Where a 30 mm piston rod leaves an actuator's barrel, this part closes the end, guides the rod and keeps dust out. The barrel is 52 mm square with a 40 mm bore and M6 threads, 20 mm deep, on a 38 mm square. Guiding is by a bronze bush, 34 mm outside and 20 mm long; sealing is by a wiper for a groove 38 mm in diameter and 5 mm wide, with a lip that points outward. In a crash a rubber ring on the piston, 38 mm across, strikes the inner end, 4 mm inside the barrel, with up to 2.46 kN. With the rod home, its spanner flats begin 39 mm in front of the barrel. An outside guide takes the load's side forces. Yearly need: 500.

The rod's guide must be true to the barrel's bore. The spigot, the bush's seat and the wiper's groove are therefore turned in one chucking, after the outline, boss and screw holes are milled. The material is 6061-T6, anodised.

The length adds up from the inner end: 20 mm bush, 5.5 mm throat, 5 mm groove and 2.5 mm lip make 33 mm. Of this, 4 mm is spigot, 25 mm is the square body and 4 mm is a round boss. The spanner keeps 10 mm in front of the boss.

The throat is 31 mm, so the bush stops on a shoulder when the rubber ring strikes its end. The same blow loads each M6 screw with 614 N, or 31 MPa. Their heads are sunk 7 mm.

The boss is 40 mm across and clears the chamfered screw counterbores by 1.1 mm. Over the groove's last 1.5 mm its wall is only 1 mm thick; it holds the wiper and carries no thrust.

The model, in CadQuery:

```python
"""Front cap."""

import cadquery as cq

CLEAR = {4: 4.5, 5: 5.5, 6: 6.6}  # ISO 273 medium
HEAD_BORE = 11  # counterbore for M6
LEAD_IN = 0.5
EDGE = 0.3
TIE_SQUARE = 38  # ISO 15552, size 40
CAP_W, CAP_R, CAP_L = 53, 7, 25
SPIGOT_D, SPIGOT_L = 39.9, 4
BOSS_D, BOSS_L = 40, 4
CAP_HEAD_DEPTH = 7
BUSH_D = 34
BUSH_L = 20
CAP_THROAT = 31
WIPER_LIP_D = 34
WIPER_D = 38
WIPER_W = 5
WIPER_WALL = 2.5
WIPER_Z = CAP_L + BOSS_L - WIPER_WALL - WIPER_W


def revolved(*points):
    """A round piece, revolved about Z through (diameter, z) points."""
    profile = cq.Workplane("XZ").polyline([(d / 2, z) for d, z in points]).close()
    return profile.revolve(360, (0, 0, 0), (0, 1, 0))


top = CAP_L + BOSS_L
cap = (
    cq.Workplane("XY")
    .rect(CAP_W, CAP_W)
    .extrude(CAP_L)
    .edges("|Z")
    .fillet(CAP_R)
    .faces("<Z or >Z")
    .edges()
    .chamfer(EDGE)
)
cap = (
    cap.faces(">Z")
    .workplane(origin=(0, 0, CAP_L))
    .rect(TIE_SQUARE, TIE_SQUARE, forConstruction=True)
    .vertices()
    .cboreHole(CLEAR[6], HEAD_BORE, CAP_HEAD_DEPTH)
)
cap = cap.faces(">Z").edges(cq.selectors.RadiusNthSelector(0)).chamfer(EDGE)

boss = cq.Workplane("XY", origin=(0, 0, CAP_L)).circle(BOSS_D / 2).extrude(BOSS_L)
spigot = cq.Workplane("XY", origin=(0, 0, -SPIGOT_L)).circle(SPIGOT_D / 2).extrude(SPIGOT_L)
bore = revolved((0, -SPIGOT_L), (BUSH_D, -SPIGOT_L), (BUSH_D, BUSH_L - SPIGOT_L), (CAP_THROAT, BUSH_L - SPIGOT_L),
                (CAP_THROAT, WIPER_Z), (WIPER_D, WIPER_Z), (WIPER_D, WIPER_Z + WIPER_W), (WIPER_LIP_D, WIPER_Z + WIPER_W),
                (WIPER_LIP_D, top), (0, top))
cap = cap.union(boss).union(spigot).cut(bore)

result = cap.faces("<Z or >Z").edges().chamfer(LEAD_IN)
```
